Job: carry a quadcopter's flight controller on four soft dampers, so that motor vibration doesn't reach its sensors.

Positions are from the plate's centre.
- The damper necks sit at x ±25.5, y ±39.5 mm. Each snaps into a 7 mm hole in 1.5 mm sheet and has a 9.4 mm lip that stands 2 mm above it.
- The controller is 82 × 50 mm, long side along y, and weighs 40 g. It sits on 3 mm foam pads.
- A landing at 3 g adds up to about 1.2 N.
- A power board lies 6.5 mm below. Its screw studs end 3.1 mm under the plate, so nothing may hang down.
- Posts 5 mm across flats stand at x ±12.5, y ±48 mm. Keep 5 mm from them, as the plate moves.
- Leads come up from the power board.

1,000 plates are needed yearly.

The dampers set the thickness at 1.5 mm, and 1.2 N hardly bends such a plate. Phenolic laminate is light, can be routed from flat sheet and doesn't conduct, so a lead or stud that touches it causes no short.

The body is 50 × 69 mm, which ends well short of the posts. Only the corners run out, as round ears of 5.5 mm radius about the damper holes. That leaves 2 mm of sheet round each 7 mm hole and supports the whole 9.4 mm lip. Over the ears the plate is 62 × 90 mm, and the ears stay over 7 mm from the posts. Large blends join ears and body.

The controller is longer than the body and moves with the plate. With the posts at y ±48 mm, its ends would come within 4.5 mm of their flats, or 4.1 mm of a corner turned toward them, which misses the 5 mm asked. No shape of the plate changes that, so the frame's designer is asked to move the posts 1 mm out, to y ±49 mm, along with their screw slots in the frame's upper plate and top deck. That leaves at least 49 − 2.9 − 41 = 5.1 mm, and this plate suits both places.

The controller's corners reach over the damper lips, but its 3 mm pads lift it clear of them. Four windows, one toward each side, save weight and let thin leads through. The controller covers all four, so a lead has only the 3 mm under it to get out; thicker leads go up beside the plate. The windows' corners have 1.2 mm radius for a 2 mm cutter. The underside is flat.

CAD program (FreeCAD, mm):

```python
"""Controller plate."""

import math

import FreeCAD as App
import Part
from FreeCAD import Vector

CORNERS = [(1, 1), (-1, 1), (-1, -1), (1, -1)]
PLATE_T = 1.5
DAMPER_HOLE_D = 7
CONTROLLER_BODY, CONTROLLER_EAR, CONTROLLER_EAR_R, CONTROLLER_BLEND = (50, 69), (25.5, 39.5), 5.5, 12
CONTROLLER_SIDE_WINDOW = [(21, 9, 1.2), (14.5, 4.5, 1.2)]
CONTROLLER_END_WINDOW = [(14, 30.5, 1.2), (9, 24.5, 1.2)]


def mirrored(points, about="xy"):
    """A whole outline from its first quarter ("xy"), its right half ("y") or its upper half ("x")."""
    if "y" in about:
        points = points + [(-p[0], *p[1:]) for p in reversed(points) if p[0]]
    if "x" in about:
        points = points + [(p[0], -p[1], *p[2:]) for p in reversed(points) if p[1]]
    return points


def outline(points):
    """A polygon whose corners are rounded by their third number."""
    corners = [Vector(x, y, 0) for x, y, radius in points]
    arcs = []
    for i, (x, y, radius) in enumerate(points):
        corner = corners[i]
        back = (corners[i - 1] - corner).normalize()
        ahead = (corners[(i + 1) % len(corners)] - corner).normalize()
        inward = (back + ahead).normalize()
        half = back.getAngle(ahead) / 2
        setback = radius / math.tan(half)
        middle = corner + inward * (radius / math.sin(half) - radius)
        arcs.append((corner + back * setback, middle, corner + ahead * setback))
    edges = []
    for i, (start, middle, end) in enumerate(arcs):
        edges.append(Part.LineSegment(arcs[i - 1][2], start).toShape())
        edges.append(Part.Arc(start, middle, end).toShape())
    return Part.Face(Part.Wire(edges))


def four(x, y):
    return [(i * x, j * y) for i, j in CORNERS]


def eared_outline(body, ear, ear_r, blend):
    """A rectangle whose corners run out into round ears for the dampers."""
    (x, y), side, end, reach = ear, body[0] / 2, body[1] / 2, ear_r * math.sqrt(2)
    return outline(mirrored([(side, y - x + side - reach, blend), (x + reach, y, ear_r - 0.01), (x, y + reach, ear_r - 0.01), (x - y + end - reach, end, blend)]))


up = Vector(0, 0, PLATE_T)
plate = eared_outline(CONTROLLER_BODY, CONTROLLER_EAR, CONTROLLER_EAR_R, CONTROLLER_BLEND).extrude(up)

cutters = []
for points, about in [(CONTROLLER_SIDE_WINDOW, "x"), (CONTROLLER_END_WINDOW, "y")]:
    window = outline(mirrored(points, about)).extrude(up)
    cutters += [window, window.rotated(Vector(0, 0, 0), Vector(0, 0, 1), 180)]
for x, y in four(*CONTROLLER_EAR):
    cutters.append(Part.makeCylinder(DAMPER_HOLE_D / 2, PLATE_T + 2, Vector(x, y, -1)))

result = plate.cut(cutters)
Part.show(result)
```
